- Closes the back of an oil-filled rod actuator and pins it to an arm's link. 60 a year, in sea water.
- Datum: centre of the 16 mm pin. The rod's axis runs forward from it; the barrel's axis is parallel, 12.5 mm to one side.
- The pin's plain bush is 18 mm outside and 15 mm long; spacers leave 15.2 mm for the eye.
- Barrel: 60 mm outside, 54 mm bore, starting 14 mm ahead of the pin. Its mouth is 55.2 mm wide for 5.4 mm. Three M3 screws enter radially, 3.5 mm from its end, at 30°, 150° and 270° round its axis: 0° points to the rod's axis, and the angles run anticlockwise as seen from ahead.
- Inside, two M4 screws on the rod's axis line, 17.5 mm to either side, hold the drive through spacers that start 26 mm ahead of the pin.
- The lead screw's end and M6 nut reach back to 20.8 mm ahead of the pin.
- An M10 x 1 cable fitting and an M5 oil fitting enter from behind.
- Push and pull: 3500 N. The oil stands 0.4 bar over the sea.

The whole 3500 N runs from the drive's two screws to the pin, so plug and eye are one piece. I turn it from 6061-T6 bar, which leaves a stub behind the flange, and mill the lug out of that stub. Black anodising protects it.

The lug is 15 mm thick and 26 mm wide. Beside the 18 mm bore 117 mm² remain, which bear 30 N/mm². It stands 12.5 mm off the barrel's axis, in line with the rod, so the force doesn't bend the actuator.

The plug is 14 mm thick. A 55.1 mm step fills the barrel's mouth and takes the three M3 threads. The O-ring groove lies beyond it in the 54 mm bore, so the ring never rests on a screw hole. A 15 mm recess, 6 mm deep, clears the screw's end by 0.8 mm. Both fittings go through beside the lug, and the M4 threads are blind, 10 mm deep.

CAD program (build123d, mm):

```python
"""Actuator tail. Origin on the barrel's axis, level with the eye."""

import math
from build123d import *

PORT_D = 10
BARB_D = 5
BUSH_D = 18
EYE_W = 15
EYE_SIZE = 26
ACT_D = 60
ACT_BORE = 54
ACT_OFFSET = 12.5
ACT_FLANGE = (12, 14)
ACT_SPIGOT_END = 26
ACT_SCREW_Z = 17.5
ACT_MOUTH = (55.2, 5.4, 1.6)
ACT_RING_Z = 21.5
ACT_POSTS = [(0, -17.5), (0, 17.5)]
ACT_PORT = (-19, 17.5)
ACT_OIL = (-21, -17.5)
UP = (0, 0, 1)
FORE = (1, 0, 0)


def polar(r, degrees):
    return r * math.cos(math.radians(degrees)), r * math.sin(math.radians(degrees))


def on(point, way=UP):
    """A place on a face, with its z pointing out of the face."""
    return Location(Plane(origin=point, z_dir=way))


def round_about(d, z, *angles):
    """Places on a cylinder, looking outward."""
    return [on((*polar(d / 2, a), z), (*polar(1, a), 0)) for a in angles]


def drill(d, depth, *places):
    with Locations(*places):
        Cylinder(d / 2, depth, align=(Align.CENTER, Align.CENTER, Align.MAX), mode=Mode.SUBTRACT)


def section(*rows):
    """Half the section of a turned piece: rows of (diameter, z), with a chamfer as a third size."""
    corners, points = [Vector(row[0] / 2, 0, row[1]) for row in rows], []
    for k, (row, corner) in enumerate(zip(rows, corners)):
        beside = (corners[k - 1], corners[(k + 1) % len(rows)])
        points += [corner + (other - corner).normalized() * row[2] for other in beside] if len(row) > 2 else [corner]
    return Face(Wire.make_polygon(points))


def groove(d, z, cord=2):
    """Rows of an O-ring groove that starts at z on a spigot for a bore of d: 20 % squeeze, 75 % fill."""
    root, width = d - 1.6 * cord, {2: 2.65, 3: 4}[cord]
    return (d - 0.1, z), (root, z), (root, z + width), (d - 0.1, z + width)


def pilot(bore, z, d, depth, _):
    """Rows of the step on a spigot that fills the wider mouth of a bore, from the flange at z."""
    return (d - 0.1, z), (d - 0.1, z + depth - 0.2), (bore - 0.1, z + depth + 0.4)


def belt(*circles):
    """The outline that runs anticlockwise round circles (x, y, radius); it leaves those with a negative radius outside."""
    turns = [math.atan2(b[1] - a[1], b[0] - a[0]) - math.acos((a[2] - b[2]) / math.dist(a[:2], b[:2])) for a, b in zip(circles, circles[1:] + circles[:1])]
    edges = []
    for k, circle in enumerate(circles):
        point = lambda c, turn: Vector(c[0] + c[2] * math.cos(turn), c[1] + c[2] * math.sin(turn))
        if circle[2]:
            sweep = (turns[k] - turns[k - 1]) % math.copysign(math.tau, circle[2])
            edges.append(Edge.make_three_point_arc(*(point(circle, turns[k - 1] + sweep * f) for f in (0, 0.5, 1))))
        start, end = point(circle, turns[k]), point(circles[(k + 1) % len(circles)], turns[k])
        if (end - start).length > 1e-4:
            edges.append(Edge.make_line(start, end))
    return Face(Wire(edges))


def outline(*corners):
    """An anticlockwise polygon: corners (x, y), with a radius as a third size."""
    circles = []
    for k, corner in enumerate(corners):
        here, radius = Vector(*corner[:2]), corner[2] if len(corner) > 2 else 0
        back, on_to = ((Vector(*corners[j % len(corners)][:2]) - here).normalized() for j in (k - 1, k + 1))
        centre = here + (back + on_to) * (radius / abs(back.cross(on_to).Z))
        circles.append((centre.X, centre.Y, math.copysign(radius, on_to.cross(back).Z)))
    return belt(*circles)


def panel(x0, x1, y0, y1, radius=0):
    return outline((x0, y0, radius), (x1, y0, radius), (x1, y1, radius), (x0, y1, radius))


ACT_SCREW_ANGLES = (30, 150, 270)

(back, face), d = ACT_FLANGE, ACT_BORE - 0.1
with BuildPart() as tail:
    revolve(section((0, back), (ACT_D, back), (ACT_D, face), *pilot(ACT_BORE, face, *ACT_MOUTH), *groove(ACT_BORE, ACT_RING_Z), (d, ACT_SPIGOT_END, 0.8), (0, ACT_SPIGOT_END)), Axis.Z)
    w, h = EYE_W / 2, EYE_SIZE / 2
    extrude(Plane.XY.offset(back) * panel(ACT_OFFSET - w, ACT_OFFSET + w, -h, h, 2), -back - EYE_SIZE / 2)
    drill(BUSH_D, EYE_W, on((ACT_OFFSET + w, 0, 0), FORE))
    drill(15, 6, on((ACT_OFFSET, 0, ACT_SPIGOT_END)))  # room for the screw's nut
    drill(4, 10, *[on((x + ACT_OFFSET, y, ACT_SPIGOT_END)) for x, y in ACT_POSTS])
    drill(PORT_D, ACT_SPIGOT_END - back, on((ACT_PORT[0] + ACT_OFFSET, ACT_PORT[1], ACT_SPIGOT_END)))
    drill(BARB_D, ACT_SPIGOT_END - back, on((ACT_OIL[0] + ACT_OFFSET, ACT_OIL[1], ACT_SPIGOT_END)))
    drill(3, 7, *round_about(ACT_MOUTH[0] - 0.1, ACT_SCREW_Z, *ACT_SCREW_ANGLES))

result = tail.part
```
